An exchange table carries a loaded grate on six rollers in and out of a laser cutter. This part is one of the two upper running rails.

Datum: the cutter's own rail, which this one continues. Its top is z = 0, its inner face x = 0 with x outward, its end y = 0.
- The part starts 5 mm from the cutter's rail and must serve rollers as far as y = 5420. The table's end panel stands at 5695.
- Rollers: 62 mm diameter, treads from x = −2 to 26, pitch 2200 mm along the rail. Their flanges hang 7 mm below the top, inside x = 0.
- Supports below, each 152 mm long, at y = 700, 1335 and 4905.
- Outside, a sheet panel stands at x = 150.
- Load: about 410 N a roller.
- Hot dust and sparks; 60 a year.

The rail has to be a track and a 3.6 m beam at once. A square hollow section does both and welds directly to its supports. I take 101.6 mm S235 tube with a 3.2 mm wall, sawn to 5681 mm, which ends just short of the end panel's bend.

Two rollers can stand in the 3.57 m span together. With 410 N each and a second moment of 1.95 million mm⁴, the rail sags about 1 mm, little enough for the grate to roll freely.

The tube's outer corners have a 6.35 mm radius. The flat top therefore begins at x = 6.4, and the tread still bears on nearly 20 mm of it. The flange hangs down beside the inner wall and guides the grate. No machining is needed: the rollers are slow and lightly loaded. The closed section also has no ledges inside the track where cutting dust could pile up.

CAD program (build123d, mm):

```python
"""Table rail, centred on the origin; the brief's datum lies at x = -50.8, y = -2845.6, z = 50.8 here."""

from collections import namedtuple
from build123d import *

IN = 25.4
SKIN = 1.9
BEND_R = 5  # inside a fold, as air bending leaves it
RELIEF = BEND_R + 2 * SKIN  # a flange ends this far from a panel's corner
WALL = IN / 4
THIN_WALL = IN / 8
Section = namedtuple("Section", "w h wall r", defaults=(0, 0))  # w lies along the next axis after the bar's own
Pipe = namedtuple("Pipe", "d wall")


def hollow(w, h, wall=WALL):
    """A cold-formed hollow section, in inches."""
    return Section(w * IN, h * IN, wall, 2 * wall)


TABLE_Y = (-2220, 2930)
TABLE_RAIL = hollow(4, 4, THIN_WALL)
TABLE_RAILS = (-2760, TABLE_Y[1] - RELIEF)
ACROSS = {"X": Plane.YZ, "Y": Plane.ZX, "Z": Plane.XY}


def profile(s, axis):
    """A bar's or tube's section, across its axis."""
    with BuildSketch(ACROSS[axis]) as cut:
        if isinstance(s, Pipe):
            Circle(s.d / 2)
            if s.wall:
                Circle(s.d / 2 - s.wall, mode=Mode.SUBTRACT)
        elif s.r:
            RectangleRounded(s.w, s.h, s.r)
            RectangleRounded(s.w - 2 * s.wall, s.h - 2 * s.wall, s.r - s.wall, mode=Mode.SUBTRACT)
        else:
            Rectangle(s.w, s.h)
            if s.wall:
                Rectangle(s.w - 2 * s.wall, s.h - 2 * s.wall, mode=Mode.SUBTRACT)
    return cut.sketch


s = TABLE_RAIL
axis = "Y"
length = TABLE_RAILS[1] - TABLE_RAILS[0]

with BuildPart() as p:
    extrude(profile(s, axis), length / 2, both=True)

result = p.part
```
